Design the fixed axle of a wheel with a motor in its hub; we need 4,000 a year. Positions run along the axle from the tyre's middle plane.

Inboard, a beam ends at 53 mm. Its bore is 17.2 mm round with flats 14.2 mm apart, top and bottom, and M8 set screws press down at 77 and 110 mm. A 17 mm shaft seal runs from 33.5 to 39.5 mm inboard. Bearings of 17 × 35 × 10 mm sit at 23 to 33 mm inboard and 13 to 23 mm outboard. The stator's hub, from 6 mm inboard to 10 mm outboard, has a 20 mm bore with a flat 9 mm from the axis.

Two leads, 4.6 and 2.6 mm thick, must get from the motor to the axle's inboard end. A slot grommet for a 14 × 8 mm opening guards them where they pass through the axle's wall. The wheel carries 196 N, and the stator reacts up to 24 N m. Wet grass and hosing are normal.

Everything here is round or flat on one axis, so it is turned from stainless 303 bar and then milled. It is 144 mm long.

A 20 mm middle section takes the stator, and its two shoulders locate the bearings on their 17 mm seats. One flat on it keys the stator.

The leads need 7.2 mm side by side, so the bore is 9 mm. It is blind. A window 14 × 8 mm, just inboard of the stator's hub, lets them out into the motor.

The inboard flats, 14 mm apart, carry the torque into the beam and give the set screws a seat. They stop 52 mm inboard, which leaves the surface round under the seal. The screws hold the axle down on the bore's floor, with 0.2 mm free above it, so bending is worst at the nearer screw: 196 N × 77 mm = 15.1 N m on 377 mm³, or 40 MPa. That leaves room for jolts and for side loads on slopes.

The part in CadQuery (millimetres):

```python
"""Motor axle."""

import cadquery as cq

SIDES = (1, -1)
AXLE_D, AXLE_SEAT_D, AXLE_FLATS, AXLE_BORE, AXLE_START, AXLE_FLAT_END = 17, 20, 14, 9, -121, -52
MOTOR_BEARING_Z = (-33, 13)
STATOR_FLAT, STATOR_HUB, LEAD_OUT = 9, (-6, 10), -13

AXLE_END, AXLE_BORE_END = MOTOR_BEARING_Z[1] + 10, LEAD_OUT - 5
AXLE_INNER = [(AXLE_D / 2 - 1, AXLE_START), (AXLE_D / 2, AXLE_START + 1), (AXLE_D / 2, MOTOR_BEARING_Z[0] + 10), (AXLE_SEAT_D / 2, MOTOR_BEARING_Z[0] + 10)]
AXLE_OUTER = [(AXLE_SEAT_D / 2, MOTOR_BEARING_Z[1]), (AXLE_D / 2, MOTOR_BEARING_Z[1]), (AXLE_D / 2, AXLE_END - 0.8), (AXLE_D / 2 - 0.8, AXLE_END)]
LEAD_WINDOW = (-21, -7, AXLE_BORE - 1, -2)


def make_motor_axle():
    """Hollow for the motor's leads, which leave by a window toward x; flats take the torque from the stator and pass it to the beam. z points outboard from the tyre's middle plane, x up."""
    z0, z1, wide, floor = LEAD_WINDOW
    axle = (
        cq.Workplane("XZ")
        .polyline([(AXLE_BORE / 2 + 0.5, AXLE_START), *AXLE_INNER, *AXLE_OUTER, (0, AXLE_END), (0, AXLE_BORE_END + 0.3 * AXLE_BORE), (AXLE_BORE / 2, AXLE_BORE_END), (AXLE_BORE / 2, AXLE_START + 0.5)])
        .close()
        .revolve(360, (0, 0, 0), (0, 1, 0))
    )
    beam_flats = (
        cq.Workplane("XY", origin=(0, 0, AXLE_START - 1))
        .pushPoints([(s * (AXLE_FLATS / 2 + 5), 0) for s in SIDES])
        .rect(10, 24)
        .extrude(AXLE_FLAT_END - AXLE_START + 1)
    )
    stator_flat = (
        cq.Workplane("XY", origin=(STATOR_FLAT, 0, STATOR_HUB[0]))
        .box(3, 24, MOTOR_BEARING_Z[1] + 1 - STATOR_HUB[0], centered=(False, True, False))
    )
    lead_window = (
        cq.Workplane("YZ", origin=(floor, 0, (z0 + z1) / 2))
        .slot2D(z1 - z0, wide, 90)
        .extrude(15)
    )
    return axle.cut(beam_flats).cut(stator_flat).cut(lead_window)


result = make_motor_axle()
```
